Four joints of a toy excavator's bucket linkage need pins, each joint one from the left and one from the right: eight a toy, 400,000 a year, all alike.

Distances are from the arm's middle plane. In every joint the outer, turning member lies from 11.3 to 14 mm and has a 3.2 mm hole. The inner member ends at about 11.1 mm; its hole is 2.95 mm, in ABS, at least from 5.5 to 9.5 mm, and the pin must stay fast in it. At one joint a ram's eye, with a 3.2 mm hole, also lies in the middle, from −4 to +4 mm. Both pins should carry it, without meeting.

The ram pulls with up to 55 N. Pins go in from the side with a hand press, and the visible end should look like a dark bolt head. Dry sand, some damp hands.

Eight identical pins a toy make cold heading the obvious process: the head is upset from wire, with no chips and no second piece to keep the pin in. Low-carbon C10C steel flows well for that, and a black finish gives the bolt look.

The ram's eye fixes the length. With the head's underside at 14.1 mm, 0.1 mm clear of the turning member, a 13.5 mm shank ends 0.6 mm from the middle. Each pin then reaches 3.4 mm into the eye, and 1.2 mm stays free between the tips. The other three joints could use shorter pins, but a second length would only invite mistakes.

The shank is 3 mm: a press fit in the 2.95 mm holes and free in the 3.2 mm ones. Smooth, it wouldn't surely stay fast: 0.05 mm of grip is no more than the scatter of a moulded hole, and ABS creeps. So the shank has a rolled straight knurl, 3.1 mm over its 24 ridges, from 4.5 to 8.3 mm below the head. The ridges grip by 0.15 mm; the knurl still passes the 3.2 mm holes, and bites 9.6 to 5.8 mm from the middle, clear of the ram's eye. Shear is trivial, 27 N on 7 mm², or 4 MPa. The domed head is 5.2 mm wide and 1.8 mm high, and a chamfered tip finds the hole.

CAD program (FreeCAD, mm):

```python
"""Link pin. The origin lies on its axis, under the head, and Z points out through the head; the arm's middle plane is at Z = -14.1."""

import math
import FreeCAD as App
import Part
from FreeCAD import Vector

PIN = 3
PIN_LENGTH = 13.5
KNURL, KNURL_D, RIDGES = (-8.3, -4.5), 3.1, 24  # a rolled straight knurl, where the pin bites into the inner member
PIN_PROFILE = [(0, -PIN_LENGTH), (PIN / 2 - 0.3, -PIN_LENGTH), (PIN / 2, 0.6 - PIN_LENGTH), (PIN / 2, 0), (2.6, 0), (2.6, 1.3), (0, 1.8)]
HEAD_RADIUS = 0.7  # rounds the head's rim

# The profile, with an arc at the head's rim
points = [Vector(x, 0, z) for x, z in PIN_PROFILE]
below, rim, top = points[-3:]
a = (below - rim).normalize()
b = (top - rim).normalize()
half = a.getAngle(b) / 2
start = rim + a * (HEAD_RADIUS / math.tan(half))
middle = rim + (a + b).normalize() * (HEAD_RADIUS * (1 / math.sin(half) - 1))
end = rim + b * (HEAD_RADIUS / math.tan(half))
lines = Part.makePolygon([end, top] + points[:-2] + [start])
profile = Part.Wire(lines.Edges + [Part.Arc(start, middle, end).toShape()])
pin = Part.Face(profile).revolve(Vector(0, 0, 0), Vector(0, 0, 1), 360)

# Rolling sinks the knurl's grooves as far below the shank as it lifts the ridges above it
knurl = []
for k in range(2 * RIDGES):
    r = (KNURL_D / 2, PIN - KNURL_D / 2)[k % 2]
    knurl.append(Vector(r * math.cos(k * math.pi / RIDGES), r * math.sin(k * math.pi / RIDGES), KNURL[0]))
length = KNURL[1] - KNURL[0]
ridges = Part.Face(Part.makePolygon(knurl + knurl[:1])).extrude(Vector(0, 0, length))

base = Vector(0, 0, KNURL[0])
room = Part.makeCylinder(PIN, length, base).cut(Part.makeCylinder(PIN / 2 - 0.2, length, base))  # the knurl fills it again

result = pin.cut(room).fuse(ridges).removeSplitter()
Part.show(result)
```
